Six hundred of these a year hold a standard hobby servo on its side on the flat base of a student balancing rig. Measured from the middle of the servo lugs' seat, at base level, the lug holes lie 24.25 mm to each side at heights 8 and 18 mm, the case is 20 mm wide, 40.3 mm long (40.7 in some makes) and reaches 26.6 mm behind the seat, and M3 base screws with 5.6 mm heads stand 24.25 mm to each side, 10 and 20 mm behind it. The servo is lowered in from above with its horn fitted, and a stalled drive puts 37 N, up or down, on a crank 18.5 mm in front of the seat and 39 mm to one side of its middle.

The case must drop in from above, so the lugs seat on two upright tabs with an open gap between them. The gap is 41.2 mm, which takes a 40.7 mm case after powder coating. Tabs, floor and back wall come from one piece of 2 mm 5052, laser-cut and bent twice.

At 56 mm overall, each tab is 7.4 mm wide and keeps about 2 mm on each side of its holes. The stalled crank bends the pair by 37 × 18.5 = 685 N mm, about 135 MPa there with the outer tab's direct pull, against a yield of about 190 MPa.

The floor's front edge is cut back 5 mm under the servo, which frees the foot of each tab for bending. Screw heads on the floor clear the case by 1.3 mm. The lower tab holes lie close to the bend, so they are drilled after it. The back wall stands 3.9 mm behind the case and carries ten 3 mm holes on a 7 mm grid.

The part in CadQuery (millimetres):

```python
"""Servo bracket."""

import cadquery as cq

M3_CLEAR = 3.4
SHEET, SHEET_CORNER = 2, 2.5
BEND_R = 2
BEND_OUT = BEND_R + SHEET
LUG_PITCH, LUG_ACROSS = 48.5, 10  # standard servo's hole pattern
SHAFT_HEIGHT = 13
BRACKET_W, BRACKET_DEPTH = 56, 32.5
BRACKET_GAP = 41.2  # takes the longest standard servo, 40.7, after coating
TAB_H, BACK_W, BACK_H = 24, 42, 25
FLOOR_TO = 25.5
FLOOR_FROM, RELIEF_R = 5, 0.8  # the floor's edge under the servo
FLOOR_ROWS = (10, 20)
GRID, GRID_HOLE = 7, 3
FLOOR_HOLES = [(s * LUG_PITCH / 2, -row) for s in (-1, 1) for row in FLOOR_ROWS]
TAB_HOLES = [(s * LUG_PITCH / 2, SHAFT_HEIGHT + t * LUG_ACROSS / 2) for s in (-1, 1) for t in (-1, 1)]
BACK_HOLES = [((k - 2.5) * GRID, SHAFT_HEIGHT) for k in range(6)] + [(s * 1.5 * GRID, SHAFT_HEIGHT + t * GRID) for s in (-1, 1) for t in (-1, 1)]

# tabs, floor and back, as bent
bracket = (
    cq.Workplane("YZ")
    .moveTo(0, TAB_H)
    .lineTo(0, BEND_OUT)
    .tangentArcPoint((-BEND_OUT, -BEND_OUT))
    .lineTo(-BRACKET_DEPTH + BEND_OUT, 0)
    .tangentArcPoint((-BEND_OUT, BEND_OUT))
    .lineTo(-BRACKET_DEPTH, BACK_H)
    .lineTo(-BRACKET_DEPTH + SHEET, BACK_H)
    .lineTo(-BRACKET_DEPTH + SHEET, BEND_OUT)
    .tangentArcPoint((BEND_R, -BEND_R))
    .lineTo(-BEND_OUT, SHEET)
    .tangentArcPoint((BEND_R, BEND_R))
    .lineTo(-SHEET, TAB_H)
    .close()
    .extrude(BRACKET_W / 2, both=True)
)

# the gap between the tabs, and the steps from the floor's wings to the back
gap = cq.Workplane("XY").rect(BRACKET_GAP, 2 * FLOOR_FROM).extrude(BACK_H).edges("|Z").fillet(RELIEF_R)
steps = (
    cq.Workplane("XY")
    .pushPoints([(s * (BACK_W + BRACKET_W) / 2, -FLOOR_TO - BRACKET_DEPTH / 2) for s in (-1, 1)])
    .rect(BRACKET_W, BRACKET_DEPTH)
    .extrude(BACK_H)
    .edges("|Z")
    .fillet(RELIEF_R)
)
bracket = bracket.cut(gap).cut(steps)

top_corners = bracket.edges("|Y").filter(lambda e: e.Center().z > TAB_H - 0.01)
wing_corners = bracket.edges("|Z").filter(
    lambda e: abs(e.Center().y + FLOOR_TO) < 0.01 and abs(e.Center().x) > BRACKET_W / 2 - 0.01
)
bracket = bracket.newObject(top_corners.vals() + wing_corners.vals()).fillet(SHEET_CORNER)

floor_holes = cq.Workplane("XY").pushPoints(FLOOR_HOLES).circle(M3_CLEAR / 2).extrude(SHEET)
tab_holes = cq.Workplane("XZ").pushPoints(TAB_HOLES).circle(M3_CLEAR / 2).extrude(SHEET)
back_holes = (
    cq.Workplane("XZ")
    .workplane(offset=BRACKET_DEPTH)
    .pushPoints(BACK_HOLES)
    .circle(GRID_HOLE / 2)
    .extrude(-SHEET)
)

result = bracket.cut(floor_holes).cut(tab_holes).cut(back_holes)
```
